Job: cover the last bare ring on a cardboard robot head and give its mouth a grey ground.

Heights are from the lower edge of the walls. The box is 194 x 150 mm outside, with 2.5 mm corner radii. Two grey coverings, each 0.3 mm thick, are already on it. One ends at 48 mm and the other begins at 86 mm, and the brown board shows between them.

A sounder sits on the face, in the middle. Its two terminals are 0.8 mm thick and 2.5 mm apart, and pass through the wall 61 mm up, where the board gets a 6 mm hole.

There is no load beyond handling. The head is seen from the front and sides, in a dry hall, and holds a radio that must not be screened. Quantity: one a year.

The bare ring is 38 mm high, so a standard 48 mm roll covers it with 5 mm of lap at each edge. The band therefore runs from 43 to 91 mm. I use grey duct tape, a cloth under a plastic film. Metal tape would match the look but would screen the radio.

As this band lies over both neighbours, I shape it one layer out, 0.3 mm off the board, with the corner bends grown to suit. It goes once round, about 686 mm, and its ends meet with a 0.1 mm gap in the middle of the back, where visitors do not look.

The terminals need one 6 mm hole, 18 mm above the band's lower edge. It is cut while the tape is flat, and then guides the knife through the board behind.

The model, in OpenSCAD:

```openscad
// Mouth band. Its lower edge lies on z = 0, which is 43 mm above the lower edge of the walls.

$fn = 96;

BOARD = 3;
WIDTH = 194;
DEPTH = 150;
OUTER_R = 2.5;
BUTT = 0.1;  // gap where two edges meet
BAND_SEAM = 0;  // in the back wall
TAPE = 0.3;
TAPE_WIDE = 48;
TAPE_PITCH = 43;
MOUTH_BAND_Z = TAPE_PITCH;
MOUTH_Z = 50;
TERMINAL_UP = 11;
SOUNDER_HOLE = 6;  // for the terminals
eps = 0.01;

// From the board's outside to the middle of a layer of tape.
function over(layer) = (layer - 0.5) * TAPE;

// Once round the four walls, at a distance from the board's outside.
module girth(out) {
    offset(r = OUTER_R + out)
        square([WIDTH - 2 * OUTER_R, DEPTH - 2 * OUTER_R], center = true);
}

// The cut edge of a folded band, open at the seam in the back.
module band_section(layer, seam) {
    difference() {
        girth(over(layer) + TAPE / 2);
        girth(over(layer) - TAPE / 2);
        translate([seam, DEPTH / 2 + over(layer)])
            square([BUTT, TAPE + 2 * eps], center = true);
    }
}

// Holes [x, y, diameter] through the face wall.
module punches(places) {
    translate([0, -DEPTH / 2, 0])
        rotate([90, 0, 0])
            for (p = places)
                translate([p[0], p[1], 0])
                    cylinder(d = p[2], h = 4 * BOARD, center = true);
}

SOUNDER_HOLES = [[0, MOUTH_Z + TERMINAL_UP, SOUNDER_HOLE]];

function lowered(holes, z) = [for (h = holes) [h[0], h[1] - z, h[2]]];

difference() {
    linear_extrude(height = TAPE_WIDE)
        band_section(2, BAND_SEAM);
    punches(lowered(SOUNDER_HOLES, MOUTH_BAND_Z));
}
```
